This is the loose half of a split clamp that holds motorcycle crash bars on a 25 mm powder-coated tube. The owner hooks it into the fixed half, swings it shut and tightens two screws.

- The datum is the tube's axis and the split plane through it.
- The fixed half is 56 mm long. Its outboard edge has two T-slots, 24 mm apart: throats 8.6 mm wide and 6 mm long, opening at the split into pockets 16.6 mm wide and 7.5 mm deep.
- The hooked edge carries up to 12 kN, shared by both slots.
- On the other edge, two M6 screws run 20 mm from the datum, through ears that are welded on this part.
- The halves must stay about 2 mm apart at the screws.
- The outboard side meets the ground in a fall: nothing may project there.
- Rain, salt, stones. 2,400 a year.

Hooks on the outboard side keep the screws away from the ground, and can be cut from the shell itself. The part is a half shell of 3 mm S355, 56 mm long with a 25.4 mm bore, laser cut and pressed half round.

Three notches in the hooked edge leave two T-shaped tongues. The heads are 16 mm wide and 6 mm long, so they enter the pockets with 0.3 mm on each side and 1.5 mm of depth for the swing. The necks are 8 mm wide. Two of them in 3 mm sheet give 48 mm², and 12 kN makes 250 MPa, under the 355 MPa yield.

The other edge stops 1.2 mm short of the bore's middle. Once the shell sits on the tube that leaves 1 mm to the split, half of the 2 mm gap, so the screws always pull on the tube. Both edges run out straight. The screws' edge is also slightly open, which helps the shell over the tube as it swings shut.

The hooked edge doesn't open. With a flare of only 10°, the heads' tips would stand 17 mm outboard of the tube's axis, 1.3 mm outside the round shell's 15.7 mm, where they could catch the ground. Without it the heads keep within 15.7 mm. The fixed half's edge does open by 10°, and stands out by those 1.3 mm beside its throats. That still misses the brief and needs a remedy of its own, so its designer is asked to bring that edge within 15.7 mm too. The heads hook on it with or without its flare.

CAD program (FreeCAD, mm):

```python
"""Cap. The loose clamp half. The heads of its two tongues hook in the fixed half's slots, and pull in the plane of the sheet."""

import math

import FreeCAD as App
import Part
from FreeCAD import Vector

tube_d = 25
tube_r = tube_d / 2
clamp_length = 56
clamp_t = 3
clamp_gap = 2
lip_flare, hook_flare = 20, 0  # the lip runs out open, which helps the shell over the tube; the hooked edge doesn't, to stay clear of the ground
coat_room = 0.2  # on the bore's radius, for the powder on tube and clamp
clamp_bore_r = tube_r + coat_room
clamp_r = clamp_bore_r + clamp_t
hook_pitch = 24
hook_head = 16
hook_neck = 8
hook_depth, hook_room = 6, 1.5  # the depth of a head and of the fixed half's throats, and the room to swing the cap


def trough(r):
    """The corners of a half shell's face of radius r, from the lip's end over the top to the hooked end."""
    lip, hook = math.radians(lip_flare), math.radians(hook_flare)
    lip_y, hook_y = clamp_gap / 2 + coat_room, -hook_depth
    corners = [
        ((r - lip_y * math.sin(lip)) / math.cos(lip), lip_y),
        (r * math.cos(lip), r * math.sin(lip)),
        (0, r),
        (-r * math.cos(hook), r * math.sin(hook)),
        (-(r - hook_y * math.sin(hook)) / math.cos(hook), hook_y),
    ]
    return [Vector(x, y, -clamp_length / 2) for x, y in corners]


def t_slot(z, throat, width):
    """A T-shaped cut in a shell's hooked edge, as (y, z) corners. Its shoulders lie on the split."""
    half = [(-hook_depth - 1, throat / 2), (0, throat / 2), (0, width / 2), (hook_depth + hook_room, width / 2)]
    return [(y, z - w) for y, w in half] + [(y, z + w) for y, w in reversed(half)]


cap_cuts = [t_slot(k * hook_pitch, hook_pitch - hook_head, hook_pitch - hook_neck) for k in (1, 0, -1)]

outside, inside = trough(clamp_r), trough(clamp_bore_r)
profile = [
    Part.LineSegment(outside[0], outside[1]),
    Part.Arc(outside[1], outside[2], outside[3]),
    Part.LineSegment(outside[3], outside[4]),
    Part.LineSegment(outside[4], inside[4]),
    Part.LineSegment(inside[4], inside[3]),
    Part.Arc(inside[3], inside[2], inside[1]),
    Part.LineSegment(inside[1], inside[0]),
    Part.LineSegment(inside[0], outside[0]),
]
part = Part.Face(Part.Wire([curve.toShape() for curve in profile])).extrude(Vector(0, 0, clamp_length))
for cut in cap_cuts:
    outline = Part.makePolygon([Vector(0, y, z) for y, z in cut + cut[:1]])
    part = part.cut(Part.Face(outline).extrude(Vector(-tube_d, 0, 0)))

result = part
Part.show(result)
```
